- Stands across a rover's electronics box and keeps its side walls square where the wheel legs push on them.
- Two a year, one either side of the legs' pivots.
- Datum: the centre of the cross-section. The side walls' inner faces are at ±205 mm; floor and deck at ±96 mm.
- The side walls have 4.5 mm holes at heights ±26 and ±78, in line with the middle of the piece's thickness.
- With one wheel on a stone, a side wall brings a folding moment of about 50 N m to each piece.
- Cables run fore and aft between 20 and 178 mm either side of the middle, from 48 below to 73 above the datum. The corners of this field stay free.
- The motor drivers behind the rear piece are unplugged by hand, through its open middle.
- Dry, inside the box.

This piece has to be stiff at its edges and open in the middle. A flat frame does both, so I cut it by laser from 10 mm 6061-T6 plate, 410 x 192 mm, and tap it in a jig.

The thickness is there for the threads: four M4 in each end, 12 mm deep, take the side walls' screws directly. If the wall pivots about the far edge, the most distant screw sees 50,000 x 174 / 50,400 = about 170 N, which is little for an M4.

Two windows, each 171 x 148 mm, pass the cables. The 24 mm left at each end holds the drilled threads with about 9 mm to spare. A 20 mm web between the windows props the deck at mid-width. The windows' corners have a 24 mm radius, because the folding moment bends the frame most at its corners.

The laser leaves sharp edges, which can cut a hand that reaches through the windows and chafe the cables. So all cut edges have a 0.3 mm chamfer on both faces.

The part in CadQuery (millimetres):

```python
"""Bulkhead, lying flat: x runs across the rover, y is the brief's height, and z = 0 is one face of the plate."""

from math import radians, tan
import cadquery as cq

SIDES = (-1, 1)  # left, right
PITCH = {4: 0.7}  # ISO coarse


def both(*values):
    return [s * v for v in values for s in SIDES]


BODY_W = 430
BODY_H = 212
PLATE = 10
SIDE_Y = BODY_W / 2
IN_Y = SIDE_Y - PLATE
IN_Z = BODY_H / 2 - PLATE
COLUMN_Z = both(26, 78)
EDGE_THREAD = 12
EDGE_BREAK = 0.3  # the chamfer on the cut edges, for hands and cables


def edge_thread(d=4, depth=EDGE_THREAD):
    """A blind tapped hole along +x from the origin, ending in the drill's point."""
    r = round(d - PITCH[d], 2) / 2
    full = depth + 3 * PITCH[d]
    return (
        cq.Workplane("XY")
        .polyline([(0, 0), (0, d / 2), (depth, d / 2), (depth, r), (full, r), (full + r / tan(radians(59)), 0)])
        .close()
        .revolve(360, (0, 0, 0), (1, 0, 0))
    )


WINDOW_X = (10, IN_Y - 24)

windows = (
    cq.Workplane("XY")
    .pushPoints([(x, 0) for x in both(sum(WINDOW_X) / 2)])
    .rect(WINDOW_X[1] - WINDOW_X[0], 2 * (IN_Z - 22))
    .extrude(PLATE)
    .edges("|Z")
    .fillet(24)
)

bulkhead = (
    cq.Workplane("XY")
    .box(2 * IN_Y, 2 * IN_Z, PLATE, centered=(True, True, False))
    .cut(windows)
    .faces("|Z")
    .edges()
    .chamfer(EDGE_BREAK)
)

for y in COLUMN_Z:
    thread = edge_thread().translate((-IN_Y, y, PLATE / 2))
    bulkhead = bulkhead.cut(thread).cut(thread.mirror("YZ"))

result = bulkhead
```
